Screwed to the back of a mirrored door, this fitting is what the hinge snaps onto. Origin: midway between its two screws, on the door's surface; x points to the hinged edge. The screws are 6.3 mm Euro type with 8.2 mm countersunk heads, 32 mm apart along the door's height, and the door must shift 2 mm up or down on them. The hinge's carrier has walls 11.4 mm apart and two cross bars, 2.4 mm high, whose undersides are 4 mm above the door. The front bar's leading face starts there at x = 2.5, the rear bar's trailing face at x = -27.5; both lean 45 degrees toward -x as they rise. A sprung hook, its top 4.25 mm above the door, then catches 1.2 mm under an edge at x = -34.5. With the open door forced, 17 N acts 463 mm from the screws, toward -x, pulling the door away from the hinge. Bathroom use, 60,000 a year.

The carrier is held at three places, so the plate has three raised features in line: a nose over the front bar, a 45 degree ramp for the rear bar, and a tail for the hook. Nose and ramp each leave 0.15 mm along the plate, so that cast and plated parts go together. A rail 11.1 mm wide between them guides the carrier's walls sideways.

The screws sit in wings 52 mm long and 4 mm thick. Their countersunk slots are 4 mm longer than wide, which gives the 2 mm each way.

The base reaches 15 mm past the screws toward the hinged edge. The forced door levers about that edge: 17 N x 478 mm / 15 mm is about 540 N, or 270 N per screw. A shorter base would raise it.

Zinc is die-cast with all holes in place. A window below the nose lets the lower die half form its underside without a slide. Nickel protects it.

The model, in FreeCAD:

```python
"""Hinge plate. The point midway between the screws, on the door's surface, is at x = PLATE_X, y = -GAP; y points away from the door."""

from math import radians, tan
import FreeCAD as App
import Part
from FreeCAD import Vector

GAP = 3
EURO_HEAD = 8.2
DRAFT = 1
EAR_R, EDGE_R = 4, 1.2
CRANK = Vector(-21, 37, 0)
PLATE_X, PLATE_SCREW_PITCH = -44, 32  # system 32 plate holes
WING_L, WING_W, WING_T, WING_SLOT, PLATE_W, PLATE_L = 52, 17, 4, 4, 19, 30
SOLE = WING_T - GAP
CARRIER_W = 14.5
FORK_END = -38
NOSE_X, RAMP_X, BAR_L, BAR_H = -41.5, -71.5, 4, 2.4
RAIL_W = 11.1
RAIL_H = 4
RAIL_WALL = 1.8
RAIL_END = -68
CLIP_PLAY = 0.15  # at nose and at ramp, so that carrier and plate go together as cast and plated
CATCH = Vector(-78.5, 1.3, 0)
CATCH_L = 1.2
BAR_TOP = SOLE + BAR_H
NOSE_ROOT, NOSE_H, TAIL_X, TAIL_FOOT = NOSE_X + CLIP_PLAY, RAIL_H - 1, CATCH.x + CATCH_L + 0.3, CATCH.x + CATCH_L + 0.5


def drafted(outline, width, level, angle=DRAFT):
    """The outline as a solid of this width at y = level, which narrows toward +y."""
    half = [(y, width / 2 + (level - y) * tan(radians(angle))) for y in (-2 * GAP, CRANK.y + 1)]
    section = [Vector(-100, y, -z) for y, z in half] + [Vector(-100, y, z) for y, z in half[::-1]]
    bar = Part.Face(Part.makePolygon(section + section[:1])).extrude(Vector(200, 0, 0))
    return outline.translated(Vector(0, 0, -width)).extrude(Vector(0, 0, 2 * width)).common(bar)


def shape(*corners):
    points = [Vector(x, y, 0) for x, y in corners]
    return Part.Face(Part.makePolygon(points + points[:1]))


def under_nose():
    """The window through which the die forms the underside of the plate's nose."""
    return drafted(shape((NOSE_ROOT + 0.1, -2 * GAP), (NOSE_ROOT, SOLE), (NOSE_ROOT - NOSE_H, SOLE + NOSE_H), (NOSE_ROOT - NOSE_H - 0.3, -2 * GAP)), RAIL_W + 0.2, SOLE + NOSE_H)


def rounded(corners, y, inset):
    """The wire at this y with square corners (z, x, radius), anticlockwise about +y, moved inward by inset."""
    arcs = []
    for before, corner, after in zip(corners[-1:] + corners[:-1], corners, corners[1:] + corners[:1]):
        p0, p, p1 = [Vector(x, y, z) for z, x, _ in (before, corner, after)]
        u, v = (p - p0).normalize(), (p1 - p).normalize()
        centre = p + (v - u) * corner[2]
        r = corner[2] - inset * u.cross(v).y  # inner corners grow
        arcs.append((centre - v * r, centre + (u - v).normalize() * r, centre + u * r))
    edges = []
    for arc, following in zip(arcs, arcs[1:] + arcs[:1]):
        edges.append(Part.Arc(*arc).toShape())
        edges.append(Part.LineSegment(arc[2], following[0]).toShape())
    return Part.Wire(edges)


def tapered(corners, height, angle):
    """A solid that rises from the door's surface and narrows toward +y."""
    foot = rounded(corners, -GAP, 0)
    head = rounded(corners, -GAP + height, height * tan(radians(angle)))
    return Part.makeLoft([foot, head], True, True)


def slot(y, r):
    """The wire of a screw slot at this y, long in z."""
    a = WING_SLOT / 2
    return Part.Wire([
        Part.Arc(Vector(r, y, a), Vector(0, y, a + r), Vector(-r, y, a)).toShape(),
        Part.LineSegment(Vector(-r, y, a), Vector(-r, y, -a)).toShape(),
        Part.Arc(Vector(-r, y, -a), Vector(0, y, -a - r), Vector(r, y, -a)).toShape(),
        Part.LineSegment(Vector(r, y, -a), Vector(r, y, a)).toShape(),
    ])


ramp, rail, top = RAMP_X - CLIP_PLAY, NOSE_X - BAR_L - 0.6, SOLE + RAIL_H
sole = drafted(shape((PLATE_X, -GAP), (PLATE_X, SOLE), (TAIL_X, SOLE), (TAIL_FOOT, -GAP)), CARRIER_W + 0.6, SOLE)
raised = [  # nose, rail and tail
    shape((NOSE_ROOT, SOLE), (FORK_END - 0.5, SOLE), (FORK_END - 1, top), (NOSE_ROOT - NOSE_H, top), (NOSE_ROOT - NOSE_H, SOLE + NOSE_H)),
    shape((rail, SOLE), (rail - RAIL_H, top), (RAIL_END + 0.5, top), (RAIL_END, SOLE)),
    shape((ramp, SOLE), (ramp - BAR_H, BAR_TOP), (CATCH.x + 1, BAR_TOP), (CATCH.x, BAR_TOP - 1), (CATCH.x, CATCH.y), (TAIL_X, CATCH.y), (TAIL_X, SOLE)),
]
posts, window = [drafted(outline, RAIL_W, SOLE, 2 * DRAFT) for outline in raised], under_nose()

half_cross = [
    (WING_L / 2, -WING_W / 2, EAR_R),
    (WING_L / 2, WING_W / 2, EAR_R),
    (PLATE_W / 2, WING_W / 2, 3),
    (PLATE_W / 2, PLATE_L / 2, 3),
    (-PLATE_W / 2, PLATE_L / 2, 3),
    (-PLATE_W / 2, WING_W / 2, 3),
]
cross = half_cross + [(-z, -x, r) for z, x, r in half_cross]
plate = tapered(cross, WING_T, 3 * DRAFT).translated(Vector(PLATE_X, 0, 0))
plate = plate.makeFillet(EDGE_R, [e for e in plate.Edges if e.BoundBox.YMin > SOLE - 0.1])
plate = plate.fuse([sole] + posts).removeSplitter().cut(window)

# the rail is cored from below
core_l = rail - RAIL_H - RAIL_END - 2 * RAIL_WALL
core_w = RAIL_W - 2 * RAIL_WALL
core = tapered(
    [(core_w / 2, -core_l / 2, 1.5), (core_w / 2, core_l / 2, 1.5), (-core_w / 2, core_l / 2, 1.5), (-core_w / 2, -core_l / 2, 1.5)],
    top + GAP - RAIL_WALL,
    2 * DRAFT,
).translated(Vector(RAIL_END + RAIL_WALL + core_l / 2, 0, 0))
plate = plate.cut(core)

# oval countersinks give the door its height adjustment
sink = 0.8
screws = [Vector(PLATE_X, 0, PLATE_SCREW_PITCH / 2), Vector(PLATE_X, 0, -PLATE_SCREW_PITCH / 2)]
slot_r = EURO_HEAD / 2 - sink
countersink = Part.makeLoft([slot(SOLE, EURO_HEAD / 2), slot(SOLE - sink, slot_r)], True, True)
through = Part.makeLoft(
    [slot(SOLE - sink, slot_r), slot(SOLE - sink - WING_T, slot_r - WING_T * tan(radians(DRAFT)))], True, True
)
for screw in screws:
    plate = plate.cut(countersink.translated(screw)).cut(through.translated(screw))

result = plate.removeSplitter()
Part.show(result)
```
